A fan rotor turns at about 3,000 rpm for years without service, and this piece carries it in two ball bearings of 3 mm bore. Counting from the impeller end, the plastic impeller is moulded round the first 6 mm, the bearings lie at 10 to 14 mm and 28 to 32 mm, and a DIN 6799 retaining ring of size 2.3, 0.6 mm thick, must sit against the far bearing at 32 mm. A spring between impeller and first bearing pulls on the ring with 4 N. The motor drives the impeller directly, so only bearing friction passes through here. The rotor weighs less than 5 N. A label closes the space at 35 mm. The bearings slide on from the far end. Volume: 60,000 a year.

Bearing seats need a hard, round surface, so I turn the shaft from stainless steel 420, harden it and grind it centreless to 2.99 mm. That is a slip fit in the 3 mm bores, and the bearings go on without force through their balls.

The first 5 mm carry a knurl of 3.2 mm, which locks the impeller against turning and pulling off. It ends well before the first bearing.

The ring's groove is 2.3 mm in diameter and 0.65 mm wide and starts at 31.95 mm, so a 0.6 mm ring fits and bears on the bearing's face. The shaft is 34 mm long: 1.4 mm of steel remains beyond the groove to hold the ring against 4 N, and the end stays 1 mm short of the label. A 0.2 mm chamfer leads the bearings on.

The part in FreeCAD (millimetres):

```python
"""Shaft."""

import FreeCAD as App
import Part
from FreeCAD import Vector

EDGE = 0.2
SHAFT_D = 3
TUBE_L = 22
TUBE_Z = -25
TUBE_END = TUBE_Z + TUBE_L
SHAFT_L, SHAFT_Z, JOURNAL_D, KNURL_D, KNURL_L = 34, -35, 2.99, 3.2, 5
GROOVE_D, GROOVE_W, GROOVE_AT = 2.3, 0.65, TUBE_END - SHAFT_Z - 0.05  # DIN 6799


shaft = Part.makeCylinder(JOURNAL_D / 2, SHAFT_L)
top = [e for e in shaft.Edges if e.CenterOfMass.z > SHAFT_L - 0.001]
shaft = shaft.makeChamfer(EDGE, top)
shaft = shaft.fuse(Part.makeCylinder(KNURL_D / 2, KNURL_L)).removeSplitter()

at = Vector(0, 0, GROOVE_AT)
groove = Part.makeCylinder(SHAFT_D, GROOVE_W, at).cut(
    Part.makeCylinder(GROOVE_D / 2, GROOVE_W, at)
)
shaft = shaft.cut(groove)

result = shaft
Part.show(result)
```
